Power terminals sit on a drone's flat nose panel under a formed plastic cover, and rain, dust and hose water must stay out of the joint between them. From the panel's centre, x across and y up, the panel spans x = ±215 from y = -46 to 44, with a chin down to y = -70 that is 300 mm wide at its foot and 320 mm at its top. The cover's hollow is 398 mm wide from y = -39 to 39, joined to one 292 mm wide from y = -62 to 37. Four screws at (±208, ±25) pull the cover onto spacers 7 mm in diameter and 2 mm high. The cover comes off for service and is not very flat; 40 gaskets are needed a year.

A thin vacuum-formed rim cannot press hard or evenly, so the seal has to be soft and forgiving. Closed-cell foam is, and it takes up no water.

The spacers fix the gap at 2 mm. I choose 3 mm foam, which is then squeezed by a third wherever the rim lies true, and still touches where the rim bows away a little.

The outside follows the panel and the inside follows the cover's hollow. That leaves a land of 5 mm along the top, 7 mm under the wings, 8 mm at the chin and 16 mm at the sides. The screws pass through the wide sides. Their holes are 7.2 mm, so the foam goes round the spacers and never lies under them.

It is laser-cut in one piece, with no joints to leak. At 40 a year a cutting die would not pay.

Plain foam would sag or drop off when the cover is removed, for the strip along the top is 5 mm wide and about 400 mm long. I therefore choose sheet with a self-adhesive back, and the gasket is stuck to the panel. Its other face is bare, so the cover lifts away from it.

The model, in CadQuery:

```python
"""Nose gasket."""

import cadquery as cq

SIDES = (-1, 1)
NOSE_RIM, NOSE_CHIN = (430, -70, 46), 150  # width, lower and upper edge; half the width at the lower edge
NOSE_WINGS = [(0, 398, -39, 39), (43, 390, -35, 35)]
NOSE_CENTRE = [(0, 292, -62, 37), (41, 280, -57, 33), (68, 198, -46, 9)]
NOSE_SCREWS = [(i * 208, j * 25) for i in SIDES for j in SIDES]
GASKET_T = 3  # closed-cell foam with a self-adhesive back, stuck to the panel
GASKET_GAP = 2


def mirrored(half):
    """The corners of an outline that is symmetric about x = 0."""
    return [*half, *[(-x, y) for x, y in reversed(half)]]


def rounded(z, width, length, radius, x=0, y=0):
    return (
        cq.Workplane("XY", origin=(x, y, z))
        .rect(width, length)
        .extrude(GASKET_T)
        .edges("|Z")
        .fillet(radius)
    )


NOSE_STOP = (3.2, 7, GASKET_GAP)  # the cover stops on these with its gasket squeezed by a third


def nose_edge(top):
    width, low, high = NOSE_RIM
    return mirrored([(NOSE_CHIN, low), (NOSE_CHIN + 10, -high), (width / 2, -high), (width / 2, top)])


chin = cq.selectors.BoxSelector(
    (-NOSE_CHIN - 11, NOSE_RIM[1] - 1, -1),
    (NOSE_CHIN + 11, -NOSE_RIM[2] + 1, GASKET_T + 1),
)

piece = (
    cq.Workplane("XY")
    .polyline(nose_edge(NOSE_RIM[2] - 2))
    .close()
    .extrude(GASKET_T)
    .edges("|Z")
    .edges(chin)
    .fillet(6)
    .edges("|Z and (<X or >X)")
    .fillet(5)
)

for z, width, low, high in (NOSE_WINGS[0], NOSE_CENTRE[0]):
    piece = piece.cut(rounded(z, width, high - low, 4, 0, (low + high) / 2))

result = (
    piece.faces(">Z")
    .workplane(origin=(0, 0, 0))
    .pushPoints(NOSE_SCREWS)
    .hole(NOSE_STOP[1] + 0.2)
)
```
